Inside each front wheel of our lift truck, two sealed ball bearings 35 × 72 × 17 run on a fixed 35 mm axle. The hub's shoulders hold their outer rings 63 mm apart, and the hub's bore between them is 64 mm. I need the part that keeps the inner rings at the same distance and passes the axle's clamping force, up to 40 kN, from one to the other.

The inner rings measure about 46.5 mm outside at their faces; beyond that are the seals, which turn with the wheel. The part doesn't turn and must slide over the axle by hand when a wheel is changed. Floors are damp and floury. Quantity: 40 a year.

A sleeve keeps the distance and passes the force, turned from thick-walled S235 tube and zinc-plated against the damp; a collar round its middle keeps it in line for wheel changes. Its length is 63 mm, equal to the distance between the hub's shoulders, so that clamping the inner rings doesn't load the balls sideways. That makes the length and the squareness of the two faces the features to hold. The bore must measure 35.2 to 35.4 mm after plating, since the ±0.3 mm of free turning could make it too tight for the axle; the rest is free turning.

The bore is 35.2 mm, which slides over the axle easily once the two are in line; the bearings centre the wheel, but not the sleeve. A plain sleeve drops (64 − 44)/2 = 10 mm in the hub when the axle is drawn out, and then blocks the axle's way back in. So this one has a collar at mid-length, 63 mm in diameter and 10 mm wide: it drops only 0.5 mm, and the 1 mm chamfer on the axle's end lifts it into line. On the axle, the sleeve sits at most 0.2 mm off centre, so even a collar turned to 63.3 mm clears the turning hub by (64 − 63.3)/2 − 0.2 = 0.15 mm. Beside the collar, the outside is 44 mm: it backs most of the inner ring's face, yet stays 1.2 mm per side inside the ring's edge, clear of the turning seals. The section is π/4 × (44² − 35.2²) = 547 mm², so 40 kN gives 73 MPa, well below what S235 yields at.

CAD program (FreeCAD, mm):

```python
"""Bearing sleeve."""

import FreeCAD as App
import Part
from FreeCAD import Vector

LOAD_Y = (338, 443)
AXLE_D = 35
BEARING_6207 = (35, 72, 17)
BEARING_Y = (LOAD_Y[0] + 4, LOAD_Y[1] - 4 - BEARING_6207[2])


def span(pair):
    return pair[1] - pair[0]


bore = AXLE_D + 0.2
outside = 44
length = span(BEARING_Y) - BEARING_6207[2]
collar, width = 63, 10  # keeps the sleeve in line in the hub's 64 mm bore while the axle is out
low = (length - width) / 2

part = Part.makeCylinder(outside / 2, length)
part = part.fuse(Part.makeCylinder(collar / 2, width, Vector(0, 0, low)))
part = part.cut(Part.makeCylinder(bore / 2, length + 2, Vector(0, 0, -1)))

result = part.removeSplitter()
Part.show(result)
```
